At each end of a servo rotor's magnets we need an end stop that also gives metal for balancing. It sits on a shaft seat 22.04 mm across, against the end face of the magnets, which reach from 19.7 to 23.7 mm from the axis. A glass bandage is wound over the magnets and 2.5 mm onto this part, and needs a level bed there. Up to 8 mm of length is free; the front one also meets a 26 mm shaft collar, placed to suit. Balancing takes up to 8 g mm out of each end by drilling. Neighbouring magnets have opposite poles, and their flux must not find a short way round through the end. The rotor turns at 3000 rpm and may run 80 K warmer than when assembled. Two per motor make 10,000 a year.

Steel would lead flux from one magnet straight to the next, so the ring is aluminium, 6061-T6, turned from bar and reamed.

It is 47.4 mm across, level with the magnets, so the bandage runs on without a step. A length of 5 mm gives the bandage its 2.5 mm and leaves depth for drilling. A 6 mm drill, sunk 4 mm to the tip of its point so that it stays inside the ring, takes out 0.21 g; at 17 mm radius that is 3.6 g mm. Two neighbouring holes give about 7 g mm, so it takes three, with about 10 g mm, to cover the need.

The 22 mm bore is a press fit with 0.04 mm of interference. Aluminium outgrows the steel shaft by about 0.02 mm over 80 K, so half of the grip remains when hot. Chamfers of 0.5 mm at both ends of the bore lead the shaft in. On the outer edge beside the magnets, the same chamfer would leave a groove 0.5 mm wide and deep under the bandage, where the bed should be level. Both outer edges are therefore chamfered by only 0.1 mm, enough to take off the burr and spare the glass fibres. The model doesn't show the balancing holes. Both ends are alike, so it cannot go on the wrong way round.

The model, in build123d:

```python
"""Balancing ring."""

from build123d import *

CORE_BORE = 22
ROTOR_D = 48
BANDAGE_T = 0.3
MAGNET_OD = ROTOR_D - 2 * BANDAGE_T
RING_T = 5
RING_EDGE = 0.5
RIM_EDGE = 0.1  # only takes off the burr, so that the bandage's bed stays level
bore = CORE_BORE
outside = MAGNET_OD
long = RING_T
edge = RING_EDGE

with BuildPart() as part:
    with BuildSketch():
        Circle(outside / 2)
        Circle(bore / 2, mode=Mode.SUBTRACT)
    extrude(amount=long)
    if edge:
        chamfer(part.edges().filter_by(GeomType.CIRCLE).sort_by(SortBy.RADIUS)[:2], edge)
    chamfer(part.edges().filter_by(GeomType.CIRCLE).sort_by(SortBy.RADIUS)[-2:], RIM_EDGE)

result = part.part
```
